- Ties together the two arms of a ratchet buckle's handle near the spool, stops the handle when it shuts, and anchors the drive pawl's spring.
- Arms: 3 mm thick, inner faces 67 mm apart, each with a 6.2 mm hole.
- With the handle shut, the holes are 62 mm behind the spool axis and 11 mm above it. The frame's two walls end 6 mm above the axis there, and lie 26 to 29 mm either side of the middle. The pin should land on them.
- The spring's 1.4 mm wire hooks round the middle of the pin.
- Worst load: 500 N pressed down on the grip, 187 mm from the axis, which puts 1.5 kN on the pin.
- Permanent joint, no rattle, outdoor use.
- 100,000 needed yearly.

The arms must be held apart as well as together, so the pin has shoulders. Its body is 67 mm long, and a 6 mm tenon at each end passes through the arm and is riveted over to a head 9 mm across and 2 mm high. The shoulders set the spacing without a separate sleeve.

The holes sit 5 mm above the wall tops, so a 10 mm body lands on the walls just as the handle shuts. Each wall then pushes with 750 N, 7.5 mm from the middle of the arm. That is 5.6 Nm on 98 mm³, under 60 MPa.

Such a low stress allows soft C10C steel, which riveting needs anyway. The tenons are extruded on a cold header, with no turning, and the pin is zinc plated before assembly. The body is plain and round, so the spring wire can hook round it anywhere.

The model, in OpenSCAD:

```openscad
// Cross pin.

$fn = 96;

T = 3;
ARM_IN = 33.5;
CROSS_D = 10;
RIVET_D = 6;
RIVET_HEAD_D = 9;
RIVET_HEAD_H = 2;
RIVET_EDGE_R = 1;
span = 2 * ARM_IN;
body_d = CROSS_D;

module head() {
    r = RIVET_HEAD_D / 2;
    translate([0, 0, span / 2 + T])
        rotate_extrude()
            polygon(concat(
                [[0, 0], [r, 0]],
                [for (i = [0 : 24])
                    let (a = i * 90 / 24)
                    [r - RIVET_EDGE_R + RIVET_EDGE_R * cos(a),
                     RIVET_HEAD_H - RIVET_EDGE_R + RIVET_EDGE_R * sin(a)]],
                [[0, RIVET_HEAD_H]]
            ));
}

module pin() {
    union() {
        cylinder(h = span, d = body_d, center = true);
        // The shank ends halfway into each head.
        cylinder(h = span + 2 * T + RIVET_HEAD_H, d = RIVET_D, center = true);
        head();
        mirror([0, 0, 1]) head();
    }
}

pin();
```
